This plate parts a servo's greased gears from its electronics and places every shaft. Datum: case joint, z up, y toward the lead, mm.

- Case: rebate 18 x 38.3, floor z -1.2.
- Cover: mouth 17.9 x 38.3, z 0.43 to 1, located sideways by the plate; posts press at z 1 on (±7.25, ±17.35), round 1.6 screws; 3.2 posts with M1.6 screws reach z 0.43 at (±8, 4). A 0.6 O-ring surrounds the plate.
- Motor, y -9.5: face z -1.2, boss 6 x 1, two M1.6 screws 10 apart, pinion 3.8 across to z 2.7.
- Above it: a fixed 1.98 pin from z 3.9. Its gear rests at z 7 and is hollow, 7 across, from z 2.7.
- y -0.5: bush 3.64 x 1.8, top z 1.3; wheel 15.4 across, z 1.3 to 2.3.
- Output, y 10.3: bearing 6 x 12 x 3 from z 2.7, 244 N sideways, in a turning skirt.
- Sensor below it: boss 5 x 1, shaft 2.5, two 1.7 screws 13.6 apart, ears 4.2 below its face.

20,000 yearly.

So many seats at different heights in one piece call for injection moulding. PA6-GF30 gives the stiffness. The plate is 2.2 mm thick and 17.8 x 38; its side sockets open through the edge, where the O-ring bridges them.

A 6.4 mm tower bridges the motor pinion and holds the pin in 3.1 mm of solid neck, 0.02 tight. It fits inside the hollow gear with 0.3 mm to spare. Its side is cut flat 1.1 mm from the axis, because the wheel reaches to 1.3 mm.

The bearing sits on a short post, 6.02 mm across and hollow for the sensor's shaft. 244 N acting 1.5 mm above the seat's root bends it to about 18 MPa. Five ribs, 1.8 thick, brace its foot on the sides away from the wheel and stop 0.4 mm below the skirt. A flat on the post lets the wheel pass by 0.27 mm.

Two bosses hang 4.2 mm down to the sensor's ears. The bush's seat is 1.5 deep, so the bush stands 0.3 proud and carries the wheel clear of the plate.

CAD program (CadQuery, mm):

```python
"""Gear deck. Carries motor, potentiometer, both gear pins and the lower bearing"""

import math
import cadquery as cq

FIT = 0.05  # a side, where one housing locates another
PRESS = 0.02  # on the diameter
DRAFT = 0.7
LEAD_IN = 0.3
STAGE_1 = (0.3, 10, 50, 0.4, 1, 0.06)
STAGE_4 = (0.4, 14, 40, 0.3, 4.5, 0.025)


def centres(stage):
    return stage[0] * (stage[1] + stage[2]) / 2


OUTPUT_Y = 10.3
CENTRE_Y = OUTPUT_Y - centres(STAGE_4)
MOTOR_Y = CENTRE_Y - centres(STAGE_1)
DECK_W, DECK_L, DECK_CORNER, DECK_CHAMFER = 17.8, 38, 1.6, 0.2
DECK_UNDER, DECK_TOP = -1.2, 1
TOWER_D, TOWER_BORE, TOWER_FLAT = 6.4, 4.5, 1.1  # bridges the motor pinion, open toward gear 1
TOWER_ROOF, TOWER_SHOULDER, TOWER_TOP, TOWER_NECK = 3.1, 4.1, 7, 4.2
POST_D, POST_BORE, POST_FLAT = 7.3, 2.7, 2.85  # carries the lower bearing; its flat lets gear 1 pass
POST_RIB_T, POST_RIB_L, POST_RIB_TURNS = 1.8, 8.3, (-90, -45, 0, 45, 90)
SPRUE_D, SPRUE_Y, SPRUE_DRAFT = 2.4, 2.7, 1  # under the deck, between the motor's seat and the potentiometer
PIN_BORE = 2
PIN_D = PIN_BORE - 0.02  # the gears run on it; it is a push fit in the bushes and tight in the tower
SHORT_PIN_Z = 3.9
BUSH_SEAT, BUSH_L = 3.6, 1.8
BEARING_BORE = 6
BEARING_W = 3
FACE_GAP = 0.4
GEAR_1_Z = DECK_TOP + 0.3
LOWER_BEARING_Z = GEAR_1_Z + STAGE_1[4] + FACE_GAP
POST_TOP = LOWER_BEARING_Z + BEARING_W - 0.1
SMALL_LEAD_IN = 0.15
TOP_SCREW_X = 8
TOP_SCREW_Y = 4
SIDE_POST_D = 3.2
SEAL_DEPTH = 0.43
CASE_SCREW = (1.6, 25, 3, 1.1)
MOTOR_SCREW = (1.6, 4, 3.2, 1.3)
CASE_SCREW_X = 7.25
CASE_SCREW_Y = 17.35
TOP_SCREW_CLEAR = 1.7
CASE_SCREWS = [(sx * CASE_SCREW_X, sy * CASE_SCREW_Y) for sy in (-1, 1) for sx in (-1, 1)]
TOP_SCREWS = [(sx * TOP_SCREW_X, TOP_SCREW_Y) for sx in (-1, 1)]
MOTOR_BOSS_D = 6
MOTOR_BOSS_H = 1
MOTOR_PCD = 10
POT_H = 5
POT_BOSS_D = 5
POT_BOSS_H = 1
POT_EAR_T = 0.8
POT_EAR_D = 3.4
POT_PITCH = 13.6
POT_PILOT = 1.35
MOTOR_SCREWS = [(sx * MOTOR_PCD / 2, MOTOR_Y) for sx in (-1, 1)]
POT_SCREWS = [(sx * POT_PITCH / 2, OUTPUT_Y) for sx in (-1, 1)]


def level(z):
    return cq.Workplane("XY", origin=(0, 0, z))


def tan(degrees):
    return math.tan(math.radians(degrees))


def cone(bottom, top, height, base):
    """An upright cone, from its two radii and the centre of its base."""
    return cq.Workplane(obj=cq.Solid.makeCone(bottom, top, height, cq.Vector(*base)))


def deck_outline(side=0, end=0):
    """The deck's edge, which the case's rebate, the cover's mouth and the seal all follow."""
    return cq.Sketch().rect(DECK_W + 2 * side, DECK_L + 2 * end).vertices().fillet(DECK_CORNER + side)


def side_slots(z, width):
    """A slot at each top screw, open to that side."""
    points = [(math.copysign(TOP_SCREW_X + width / 2, x), y) for x, y in TOP_SCREWS]
    return level(z).pushPoints(points).slot2D(2 * width, width)


def side_view(points):
    """An outline (y, z) on the centre plane, to extrude across the case."""
    return cq.Workplane("YZ").polyline(points).close()


POT_BOSS_DROP = POT_H - POT_EAR_T


def deck_hollows():
    """All that is cored into the deck from below"""
    hollows = cone(
        TOWER_BORE / 2 + 0.1, TOWER_BORE / 2 - 0.1, TOWER_ROOF - DECK_UNDER, (0, MOTOR_Y, DECK_UNDER)
    ).union(cone(POST_BORE / 2 + 0.1, POST_BORE / 2, POST_TOP - DECK_UNDER, (0, OUTPUT_Y, DECK_UNDER)))
    for y, diameter, depth in ((MOTOR_Y, MOTOR_BOSS_D, MOTOR_BOSS_H), (OUTPUT_Y, POT_BOSS_D, POT_BOSS_H)):
        hollows = hollows.union(
            level(DECK_UNDER).center(0, y).circle((diameter + FIT) / 2).extrude(depth + 0.1)
        ).union(cone(diameter / 2 + LEAD_IN, diameter / 2, LEAD_IN, (0, y, DECK_UNDER)))
    return hollows.union(
        level(DECK_UNDER).pushPoints(MOTOR_SCREWS).circle(MOTOR_SCREW[0] / 2 + 0.1).extrude(DECK_TOP - DECK_UNDER)
    ).union(
        level(DECK_UNDER - POT_BOSS_DROP).pushPoints(POT_SCREWS).circle(POT_PILOT / 2).extrude(POT_BOSS_DROP + 1)
    )


deck = (
    level(DECK_UNDER)
    .placeSketch(deck_outline())
    .extrude(DECK_TOP - DECK_UNDER)
    .faces("|Z")
    .edges()
    .chamfer(DECK_CHAMFER)
)

# all six screws pass inside the edge that carries the seal; sockets take the cover's side posts
deck = (
    deck.cut(
        level(DECK_UNDER).pushPoints(CASE_SCREWS).circle(CASE_SCREW[0] / 2 + FIT).extrude(DECK_TOP - DECK_UNDER)
    )
    .cut(side_slots(DECK_UNDER, TOP_SCREW_CLEAR + 2 * FIT).extrude(DECK_TOP - DECK_UNDER))
    .cut(side_slots(SEAL_DEPTH, SIDE_POST_D + 2 * FIT).extrude(DECK_TOP - SEAL_DEPTH))
    .cut(side_slots(DECK_TOP - SMALL_LEAD_IN, SIDE_POST_D + 2 * FIT).extrude(SMALL_LEAD_IN, taper=-45))
)

# tower over the motor pinion, for the short pin
half_flat = math.sqrt((TOWER_D / 2) ** 2 - TOWER_FLAT**2)
tower = (
    level(DECK_TOP)
    .moveTo(-half_flat, MOTOR_Y + TOWER_FLAT)
    .threePointArc((0, MOTOR_Y - TOWER_D / 2), (half_flat, MOTOR_Y + TOWER_FLAT))
    .close()
    .extrude(TOWER_SHOULDER - DECK_TOP, taper=DRAFT)
)
deck = deck.union(tower).union(
    cone(TOWER_NECK / 2, TOWER_NECK / 2 - 0.1, TOWER_TOP - TOWER_ROOF, (0, MOTOR_Y, TOWER_ROOF))
)

# short hollow post for the lower bearing, with five ribs against the last mesh's force
flat = OUTPUT_Y - POST_FLAT
post = (
    level(LOWER_BEARING_Z)
    .center(0, OUTPUT_Y)
    .circle((BEARING_BORE + PRESS) / 2)
    .extrude(POST_TOP - LOWER_BEARING_Z)
    .faces(">Z")
    .edges()
    .chamfer(LEAD_IN)
    .union(cone(POST_D / 2 + 0.05, POST_D / 2, LOWER_BEARING_Z - DECK_TOP, (0, OUTPUT_Y, DECK_TOP)))
    .cut(
        side_view([(0, DECK_TOP), (flat, DECK_TOP), (flat + 0.07, POST_TOP), (0, POST_TOP)]).extrude(
            POST_D, both=True
        )
    )
)
deck = deck.union(post)
rib = (
    level(DECK_TOP)
    .center(0, POST_RIB_L / 2)
    .rect(POST_RIB_T, POST_RIB_L)
    .extrude(LOWER_BEARING_Z - FACE_GAP - DECK_TOP, taper=DRAFT)
)
for turn in POST_RIB_TURNS:
    deck = deck.union(rib.rotate((0, 0, 0), (0, 0, 1), turn).translate((0, OUTPUT_Y, 0)))

# bosses for the potentiometer's screws
for x, y in POT_SCREWS:
    deck = deck.union(cone(POT_EAR_D / 2 - 0.06, POT_EAR_D / 2, POT_BOSS_DROP, (x, y, DECK_UNDER - POT_BOSS_DROP)))
# the sprue's stub, cut off level with them
deck = deck.union(
    cone(
        SPRUE_D / 2 - POT_BOSS_DROP * tan(SPRUE_DRAFT),
        SPRUE_D / 2,
        POT_BOSS_DROP,
        (0, SPRUE_Y, DECK_UNDER - POT_BOSS_DROP),
    )
)
deck = deck.cut(deck_hollows())

# seats of the bush and of the short pin
for y, diameter, top, floor in (
    (CENTRE_Y, BUSH_SEAT, DECK_TOP, GEAR_1_Z - BUSH_L),
    (MOTOR_Y, PIN_D - PRESS, TOWER_TOP, SHORT_PIN_Z),
):
    deck = deck.cut(level(floor).center(0, y).circle(diameter / 2).extrude(top - floor)).cut(
        cone(diameter / 2, diameter / 2 + SMALL_LEAD_IN, SMALL_LEAD_IN, (0, y, top - SMALL_LEAD_IN))
    )

result = deck
```
